Motor control boards in a water cannon must stand upright beside their motors and lift out for repair; 900 supports are needed a year, for light boards in dry, sealed housings that shake. Each board is 64 × 44 × 1.6 mm, long side upright, with 3.2 mm holes at (−28, ±7) and (28, 0) from its centre, and is screwed to bought M3 standoffs, 4.2 mm across and 6 mm long, pressed into its support. In two housings, measured from the axis of a 52 mm motor toward the board, M3 threads lie 25.5 mm out and 25 mm to either side, and 7 mm screw heads 38 mm out and 29 mm to either side, while a round 77 mm cover is centred 9 mm out. The third housing has the same thread pair 19.5 mm from the long wall of a 78 × 50 mm pocket with 17 mm corners, the pair's middle 9 mm off the pocket's centre. A 28 mm motor stands there, its axis 34 mm from that wall and 15 mm off the centre on the same side.

One folded angle serves all three places. It is laser-cut from 2 mm 5052-H32, which takes the tight bend, and its standoff holes are reamed in a jig for a press fit.

The upright leg is 71 mm high but only 24 mm wide. Its back stands 35.5 mm from the round cover's centre, so its corners reach √(35.5² + 12²) = 37.5 mm, inside the 38.5 mm radius.

The foot widens to 58 mm to reach the screws, which lie beside the board where a driver can get at them. An arc of 28 mm radius clears the 52 mm motors by 2 mm and the 28 mm one by 1.5 mm. The screws sit 19 mm from the leg's back, leaving 0.5 mm to the wall in the third housing, and 4 mm foot corners clear that pocket's radii, and the screw heads in the other two housings by 1 mm. A fold 1° too open would lean the leg's top out by 71 × sin 1° = 1.2 mm, into that wall, so the fold is made 89° ± 1° and leans only toward the motor.

CAD program (FreeCAD, mm):

```python
"""Board bracket. x runs from the leg's back toward the motor; the 52 mm motor's axis is at x = 44.5, and the foot's underside at z = 0."""

import math

import FreeCAD as App
import Part
from FreeCAD import Vector

CLEAR = {3: 3.4, 4: 4.5, 5: 5.5, 6: 6.6, 8: 9.0, 16: 18.0}
STUB_D = 12
STUB_FLAT = 10.5
AXIS_MOTOR = dict(d=52, gear=52, can=80, encoder=10, shaft=STUB_D, flat=STUB_FLAT, out=20, boss=28, boss_h=3, pcd=40, screw=5, deep=8, first=0)
BOARD_HOLES = [(-28, -7), (-28, 7), (28, 0)]
BRACKET_T, BRACKET_W, BRACKET_H, BRACKET_R, BRACKET_X = 2, 24, 71, 2, -44.5
BRACKET_FOOT, BRACKET_FOOT_R = (10, 23, 58), 4  # from x, to x, length
BRACKET_HOLES = [(19, -25), (19, 25)]  # a driver reaches them beside board and motor
STANDOFF_D, STANDOFF_L, BOARD_Z = 4.2, 6, 37


def angle_section(x, foot, high, t):
    """A sheet bent at a radius of one thickness: its foot lies on z = 0 from x toward +x, its leg stands at x."""
    bend = Vector(x + 2 * t, 0, 2 * t)
    middle = Vector(-math.sqrt(0.5), 0, -math.sqrt(0.5))
    outer = Part.Arc(Vector(x, 0, 2 * t), bend + middle * (2 * t), Vector(x + 2 * t, 0, 0))
    inner = Part.Arc(Vector(x + 2 * t, 0, t), bend + middle * t, Vector(x + t, 0, 2 * t))
    end = Part.makePolygon([Vector(x + 2 * t, 0, 0), Vector(foot, 0, 0), Vector(foot, 0, t), Vector(x + 2 * t, 0, t)])
    leg = Part.makePolygon([Vector(x + t, 0, 2 * t), Vector(x + t, 0, high), Vector(x, 0, high), Vector(x, 0, 2 * t)])
    return Part.Face(Part.Wire([outer.toShape()] + end.Edges + [inner.toShape()] + leg.Edges))


BOARD = App.Placement(
    Vector(STANDOFF_L, 0, BOARD_Z),
    App.Rotation(Vector(0, 0, 1), Vector(0, -1, 0), Vector(1, 0, 0), "ZXY"),
)  # the board's frame in its bracket's


def bracket_foot():
    start, end, length = BRACKET_FOOT
    foot = Part.makeBox(end - start, length, BRACKET_T, Vector(start, -length / 2, 0))
    foot = foot.makeFillet(BRACKET_FOOT_R, [e for e in foot.Edges if e.BoundBox.ZLength > BRACKET_T / 2])
    cuts = [Part.makeCylinder(AXIS_MOTOR["d"] / 2 + 2, BRACKET_T + 2, Vector(-BRACKET_X, 0, -1))]
    for x, y in BRACKET_HOLES:
        cuts.append(Part.makeCylinder(CLEAR[3] / 2, BRACKET_T + 2, Vector(x, y, -1)))
    return foot.cut(cuts)


bracket = angle_section(0, BRACKET_FOOT[0], BRACKET_H, BRACKET_T).extrude(Vector(0, BRACKET_W, 0))
bracket.translate(Vector(0, -BRACKET_W / 2, 0))
top_corners = [
    e for e in bracket.Edges
    if abs(e.CenterOfMass.z - BRACKET_H) < 1e-3 and abs(abs(e.CenterOfMass.y) - BRACKET_W / 2) < 1e-3
]
bracket = bracket.makeFillet(BRACKET_R, top_corners)
bracket = bracket.fuse(bracket_foot()).removeSplitter()
for x, y in BOARD_HOLES:
    bracket = bracket.cut(
        Part.makeCylinder(STANDOFF_D / 2, STANDOFF_L, BOARD.multVec(Vector(x, y, 0)), Vector(-1, 0, 0))
    )

result = bracket
Part.show(result)
```
